- Insulates one stator slot from its windings in a 230 V servo motor.
- The slot runs straight through a 40 mm steel pack. Half its outline, with x out from the shaft's axis and y from the slot's middle: (21.2, 2.99), (28.97, 5.07), (30.1, 0.87), corners rounded 0.6. The other half mirrors it.
- It opens toward the axis through a mouth 2.4 wide at x = 21.2. A winding needle passes there and needs 1.6 of room. After winding, a plastic strip 5 wide and 0.5 thick closes the mouth from inside the slot, with the wire behind it.
- Plastic end insulators cover both ends of the pack, with pockets 2.8 deep round the slot for whatever stands out.
- Creepage from wire to steel: at least 2.5, to IEC 60664-1.
- Space taken from the copper costs torque.
- 72,000 a year; it goes in endwise before winding.

Copper space is precious, so the liner is only 0.3 mm thick and follows the slot's outline all round. Polyester film insulates well at that thickness. It is folded hot into a long profile and cut to length, so 72,000 a year need no mould, and each piece already has its shape when it is pushed in.

It is 45.2 mm long and stands 2.6 mm out of the pack at each end. A leak path from the wire over the liner's end and back to the steel is then at least 2.6 mm, over the 2.5 required. The insulators' 2.8 mm pockets take these ends with 0.2 mm to spare.

At the mouth, two lips turn inward and leave 1.8 mm open. They reach 0.3 mm past the steel's edges, so the wire slides over film and not over a punched edge, and the needle still has its room. With the strip centred on the lips, the path from wire to steel is 0.5 + 1.6 + 0.3 + 0.3 = 2.7 mm: past the strip's edge, along the lip, round its end and back to the steel.

The model, in OpenSCAD:

```openscad
// Slot liner.

$fn = 96;

SLOTS = 12;
SHEET = 0.5;
SHEETS = 80;
TOOTH_W = 5.2;
// SLOT_OUT counts along the tooth, the others along the slot
SLOT_IN = 21.2;
SLOT_OUT = 29.3;
SLOT_APEX = 30.1;
SLOT_R = 0.6;
LINER_T = 0.3;
LINER_OUT = 2.6;
LINER_MOUTH = 1.8;

STACK_L = SHEET * SHEETS;
SLOT_PITCH = 360 / SLOTS;
eps = 0.01;

// The points, then the same below the x axis on the way back.
function mirrored(points) =
    concat(points, [for (i = [len(points) - 1 : -1 : 0]) [points[i][0], -points[i][1]]]);

// The upper half of a slot that lies along +x: from the shoe along the tooth, then square to the tooth toward the slot's middle.
function slot_corners() =
    let (c = cos(SLOT_PITCH / 2), s = sin(SLOT_PITCH / 2), flank = TOOTH_W / 2)
    [
        [SLOT_IN, (SLOT_IN * s - flank) / c],
        [SLOT_OUT * c + flank * s, SLOT_OUT * s - flank * c],
        [SLOT_APEX, (SLOT_OUT - SLOT_APEX * c) / s]
    ];

// The slot with rounded corners, its walls moved inward by inset.
module slot(inset = 0) {
    offset(r = SLOT_R - inset)
        offset(delta = -SLOT_R)
            polygon(mirrored(slot_corners()));
}

module liner() {
    linear_extrude(height = STACK_L + 2 * LINER_OUT, center = true)
        difference() {
            slot();
            slot(LINER_T);
            // mouth
            translate([SLOT_IN - eps, -LINER_MOUTH / 2])
                square([LINER_T + 2 * eps, LINER_MOUTH]);
        }
}

liner();
```
